- Passes torque from a rotor shaft's cross pin to a small aircraft's propeller, and covers the gap between propeller and body.
- Datum: the pin's axis, heights upward.
- Shaft 4 mm; pin 1.5 mm thick and 8 mm long, centred in the shaft.
- Propeller hub: underside at 4.0, 12 mm across there and 15.4 at its widest. In it is a hexagonal socket, 6.8 mm across flats and 3.9 deep.
- The body's roof lies at -2.7, with a 10 mm hole round the shaft. The collar turns and must not touch it.
- The propeller's nut bears on the shaft and clamps nothing. Above it an M3 spinner cap, screwed onto the shaft finger tight, presses the propeller down on the collar. Its rim bears at a radius of 7 mm.
- Peak torque 0.055 N m, in either direction; 5,200 rpm.
- It drops on by hand at assembly. Yearly need: 240,000.

The pin drives over the 2 mm that projects at each side of the shaft, at a mean radius of 3 mm. Each end pushes with 0.055/0.006 = 9 N. The flat slot meets the round pin along a line, which widens under load; at 60 MPa, about where polycarbonate yields, it need be only 9/(2 x 60) = 0.08 mm wide. Polycarbonate takes that and the knock when a blade strikes something, and it moulds in one shot.

A slot 1.75 mm wide, open below, drops over the pin, and its roof rests on the pin's top. There it takes the spinner cap's press. Most of the cap's torque goes into friction under its rim. At 0.1 N m, a firm turn with finger and thumb, and a low friction of 0.2, the press is about 0.1/(0.2 x 0.007 + 0.0004) = 56 N, where the 0.0004 is the thread's share. Each end of the pin takes 28 N, and beds into the roof until the line is 28/(2 x 60) = 0.23 mm wide, less than 0.01 mm deep. The slot crosses an 8 mm boss. Above stands a hexagon, 6.6 mm across flats and 3.6 high, so it enters the socket with 0.1 mm a side and does not reach the socket's end.

The outside is a hollow skirt, 1.2 mm thick at its foot, under a 1.5 mm roof. It is 19 mm at its widest, where the mould parts, and ends at -2.1, 0.6 mm above the body. Two low ears stand beside the propeller's hub.

CAD program (CadQuery, mm):

```python
"""Hub collar. The pin's axis, from which the brief counts heights, lies at z = 29.5 here."""

import math
import cadquery as cq

WALL = 1.5
THIN = 1.2
DRAFT = 0.6
BOSS_DRAFT = 1
LEAD_IN = 0.5
BEARING_BORE = 4
PIN_D, PIN_L, PIN_Z = 1.5, 8, 29.5
COLLAR_Z, COLLAR_D, COLLAR_FOOT_D, COLLAR_WIDEST, COLLAR_EAR = 27.4, 19, 17.4, 31.5, (9, 2.5)
HUB_Z = 33.5
HUB_D = 15.4
HEX_AF, HEX_H = 6.6, 3.6


def tan(degrees):
    return math.tan(math.radians(degrees))


def revolved(points):
    """A solid of revolution about z from (radius, height) points."""
    return cq.Workplane("XZ").polyline(points).close().revolve(360, (0, 0, 0), (0, 1, 0))


def make_hub_collar():
    """Seats on the shaft's cross pin, and drives the propeller by a hexagon."""
    r, foot, under = COLLAR_D / 2, COLLAR_FOOT_D / 2, HUB_Z - WALL
    boss_z, top = COLLAR_Z + 0.4, HUB_Z + HEX_H

    # The outer arc leaves the widest point at 3 degrees to the axis
    run, rise = r - foot, COLLAR_WIDEST - COLLAR_Z
    bulge = math.tan((math.atan2(run, rise) - math.radians(3)) / 2)
    arc_middle = ((r + foot + rise * bulge) / 2, (COLLAR_WIDEST + COLLAR_Z - run * bulge) / 2)

    collar = (
        cq.Workplane("XZ")
        .moveTo(r, COLLAR_WIDEST)
        .threePointArc(arc_middle, (foot, COLLAR_Z))
        .lineTo(foot - THIN, COLLAR_Z)
        .lineTo(foot - THIN - 0.1, under)
        .lineTo(PIN_L / 2 + (under - boss_z) * tan(BOSS_DRAFT), under)
        .lineTo(PIN_L / 2, boss_z)
        .lineTo(0, boss_z)
        .lineTo(0, HUB_Z)
        .lineTo(r - 0.2, HUB_Z)
        .close()
        .revolve(360, (0, 0, 0), (0, 1, 0))
    )

    ear_width, ear_h = COLLAR_EAR
    ear_inner, ear_outer = HUB_D / 2 + 0.3, r - 0.2
    ears = revolved([
        (ear_inner, HUB_Z),
        (ear_outer, HUB_Z),
        (ear_outer - ear_h * tan(6), HUB_Z + ear_h),
        (ear_inner + ear_h * tan(BOSS_DRAFT), HUB_Z + ear_h),
    ]).intersect(
        cq.Workplane("XY", origin=(0, 0, HUB_Z)).rect(ear_width, 30).extrude(ear_h, taper=30)
    )

    hexagon = (
        cq.Workplane("XY", origin=(0, 0, HUB_Z))
        .polygon(6, HEX_AF / math.cos(math.radians(30)))
        .extrude(HEX_H, taper=DRAFT)
        .faces(">Z")
        .edges()
        .chamfer(LEAD_IN)
    )

    bore_r = (BEARING_BORE + 0.1) / 2
    bore = revolved([
        (0, boss_z),
        (bore_r + LEAD_IN, boss_z),
        (bore_r, boss_z + LEAD_IN),
        (bore_r, top),
        (0, top),
    ])

    slot_h = PIN_Z + PIN_D / 2 - COLLAR_Z
    grow = slot_h * tan(DRAFT)
    pin_slot = (
        cq.Workplane("XY", origin=(0, 0, COLLAR_Z))
        .rect(PIN_L + 1 + 2 * grow, PIN_D + 0.25 + 2 * grow)
        .extrude(slot_h, taper=DRAFT)
    )

    return collar.union(ears).union(hexagon).cut(bore).cut(pin_slot)


result = make_hub_collar()
```
